Four battery modules, 208 kg, stand 1,520 mm high and 170 mm deep in front of a house wall. Each is anchored at both ends; this part does it at the right. Sizes in mm: out from the end wall, y rearward from mid-depth, z up from the module's underside.
- Module side: the handle's flat face, 35.5 out, with M4 threads at y −31 and −7, z 360.
- House wall: anywhere from y 90 to 105, as walls are out of true.
- Anchor: M6, 25 out, z 328. Drill and socket come from the front, under the handle, which ends at z 339, and outside the module's 380 V leads, which run up the end wall and reach 17 out.
- An earth screw at (69, 363) must stay within reach from the side.
- An end cover goes over it, inside face 42.5 out.
- A pull of 2,040 × 85 / 1,520 = 114 N at the top would tip a free stack. Each top bracket must hold at least half of it.
- Outdoors; 40,000 a year.

The wall's distance varies by 15 mm, so the bracket slides on the handle before it is clamped. Two slots, 4.5 mm wide with 15 mm of travel, lie over the M4 threads and set any gap from 5 to 20 mm behind the module.

The arm is 18 mm high. Toward the wall it drops by 30 mm at 45°. A straight arm would cover the earth screw, and its foot would put the anchor behind the handle, where no drill reaches.

The foot turns inward to the anchor, 25 mm out. Its hole is a slot of 9 × 7 mm, which forgives a drill that wanders sideways.

It is galvanised steel, 2 mm thick, blanked and pierced in one stroke and folded once. Anchor and arm are 11.5 mm apart, so 57 N bends the arm at a slot with 57 × 11.5 / (13.5 × 2² / 6) = 73 MPa. The 30 mm drop adds about 17 MPa. The thin arm also leaves 5 mm under the cover for the screw heads.

The model, in FreeCAD:

```python
"""Right wall bracket. An arm from the handle to the wall, against tipping; its slots set the wall gap, its foot takes an M6 anchor."""

import FreeCAD as App
import Part
from FreeCAD import Vector

DEPTH = 170
REAR = DEPTH / 2
BOTH = (-1, 1)
CLEAR = {3: 3.4, 4: 4.5, 5: 5.5, 6: 6.6, 8: 8.4}
HANDLE_Y = -19
HANDLE_OUT = 35.5
BRACKET_T = 2
GRIP_HOLE_Z = 360
GRIP_HOLE_PITCH = 24
WALL_GAP, WALL_GAP_MOST = 5, 20
ARM_H, ARM_TOP, ARM_KNEE = 18, 367, 18  # the arm drops from its knee, clear of the earth screws
ANCHOR_Z, ANCHOR_OUT, ANCHOR_SLOT, ANCHOR_FOOT = 328, 25, (9, 7), 22  # drill and socket pass under the handle and outside the leads


def prism(points, way):
    """The polygon through the points, extruded along way."""
    return Part.Face(Part.makePolygon(points + points[:1])).extrude(way)


def slot(a, b, width, way):
    """A slot with its end centres at a and b, extruded along way."""
    along = (b - a).normalize() * (width / 2)
    side = way.cross(b - a).normalize() * (width / 2)
    outline = [
        Part.LineSegment(a + side, b + side),
        Part.Arc(b + side, b + along, b - side),
        Part.LineSegment(b - side, a - side),
        Part.Arc(a - side, a - along, a + side),
    ]
    return Part.Face(Part.Wire([s.toShape() for s in outline])).extrude(way)


def rounded(shape, radius, middles):
    """The shape with the edges that have these midpoints filleted."""
    edges = [e for e in shape.Edges if any((e.CenterOfMass - m).Length < 0.01 for m in middles)]
    return shape.makeFillet(radius, edges)


h, wall, travel = BRACKET_T / 2, REAR + WALL_GAP, WALL_GAP_MOST - WALL_GAP
start, last = HANDLE_Y - GRIP_HOLE_PITCH / 2 - travel - 3 * BRACKET_T, wall - 3 * BRACKET_T
drop = ARM_TOP - ANCHOR_Z - ARM_H / 2
edge = lambda knee, z: [(start, z), (knee, z), (knee + drop, z - drop), (last, z - drop)]

# arm
corners = edge(ARM_KNEE - ARM_H / 2, ARM_TOP - ARM_H) + edge(ARM_KNEE, ARM_TOP)[::-1]
arm = prism([Vector(HANDLE_OUT, y, z) for y, z in corners], Vector(BRACKET_T, 0, 0))
arm = rounded(arm, 4, [Vector(HANDLE_OUT + h, y, z) for y, z in corners if y < last - h])
for i in BOTH:
    y = HANDLE_Y + (i * GRIP_HOLE_PITCH - travel) / 2
    arm = arm.cut(slot(
        Vector(HANDLE_OUT, y - travel / 2, GRIP_HOLE_Z),
        Vector(HANDLE_OUT, y + travel / 2, GRIP_HOLE_Z),
        CLEAR[4],
        Vector(BRACKET_T, 0, 0),
    ))

# foot, bent at an inside radius of the sheet's thickness
outer = HANDLE_OUT + BRACKET_T
tip = outer - ANCHOR_FOOT
section = [
    (HANDLE_OUT, wall - ARM_H),
    (outer, wall - ARM_H),
    (outer, wall),
    (tip, wall),
    (tip, wall - BRACKET_T),
    (HANDLE_OUT, wall - BRACKET_T),
]
foot = prism([Vector(x, y, ANCHOR_Z - ARM_H / 2) for x, y in section], Vector(0, 0, ARM_H))
foot = rounded(foot, BRACKET_T, [Vector(HANDLE_OUT, wall - BRACKET_T, ANCHOR_Z)])
foot = rounded(foot, 2 * BRACKET_T, [Vector(outer, wall, ANCHOR_Z)])
foot = rounded(foot, 4, [Vector(tip, wall - h, ANCHOR_Z + i * ARM_H / 2) for i in BOTH])
length, width = ANCHOR_SLOT
reach = (length - width) / 2
foot = foot.cut(slot(
    Vector(ANCHOR_OUT - reach, wall, ANCHOR_Z),
    Vector(ANCHOR_OUT + reach, wall, ANCHOR_Z),
    width,
    Vector(0, -BRACKET_T, 0),
))

result = arm.fuse(foot).removeSplitter()
Part.show(result)
```
